This part locks a hub motor's fixed axle into its sliding block. The axle is 16 mm with two flats 14 mm apart, and lies in an open slot across the middle of the block's 48 by 92 mm underside. Its lower flat stands 0.2 mm proud of that face. From the middle, the block has M5 threads at ±14 mm along the axle and ±13.5 mm across it.

At ±31 mm across the axle, two 21 mm ball bushes sit in bores that open at the same face, running on 12 mm upright rods; they must not drop out. Rubber tubes round the rods, 20 mm outside and 13 mm inside, end the downward travel against your part. The motor twists the axle with up to 13.2 Nm, both ways, and the joint must not work loose. It lives beside a wheel on damp floors. Yearly need: 100.

The 0.2 mm matters most: the plate bears on the axle's flat and not on the block, so the screws' whole pull clamps the axle. At 13.2 Nm the flat, 7.7 mm wide, levers with about 1.7 kN at its edge. Four M5 screws at some 6 kN each stay well above that.

The same pull bends the plate. Two screws on one side, 9.6 mm out from the flat's edge, give 12,000 N × 9.6 mm = 115 Nm, and on a section 46 mm wide and 8 mm thick that is about 235 MPa. Mild steel would be at its yield, and 6 mm plate would exceed 400 MPa, so it is 8 mm S355.

Two 14 mm holes clear the rods by 1 mm all round. They still cover 3.5 mm of each bush's rim, and leave a 3 mm ring for the rubber to land on. The plate is flat, so it is laser-cut, with screw holes drilled in a jig, then tumbled and zinc plated.

The part in CadQuery (millimetres):

```python
"""Clamp plate."""

import cadquery as cq

CLEAR = {3: 3.4, 4: 4.5, 5: 5.5, 6: 6.6, 8: 9}  # ISO 273 clearance holes
BLOCK = (48, 92, 60)
ROD_Y = 31
ROD_WAY = 13
CLAMP = (46, BLOCK[1], 8)
CLAMP_SCREWS = (28, 27)

plate = (
    cq.Workplane("XY")
    .box(*CLAMP, centered=(True, True, False))
    .edges("|Z")
    .fillet(4)
)
screw_holes = (
    cq.Workplane("XY")
    .rarray(*CLAMP_SCREWS, 2, 2)
    .circle(CLEAR[5] / 2)
    .extrude(CLAMP[2])
)
rod_holes = (
    cq.Workplane("XY")
    .pushPoints([(0, -ROD_Y), (0, ROD_Y)])
    .circle(ROD_WAY / 2 + 0.5)
    .extrude(CLAMP[2])
)

result = plate.cut(screw_holes).cut(rod_holes)
```
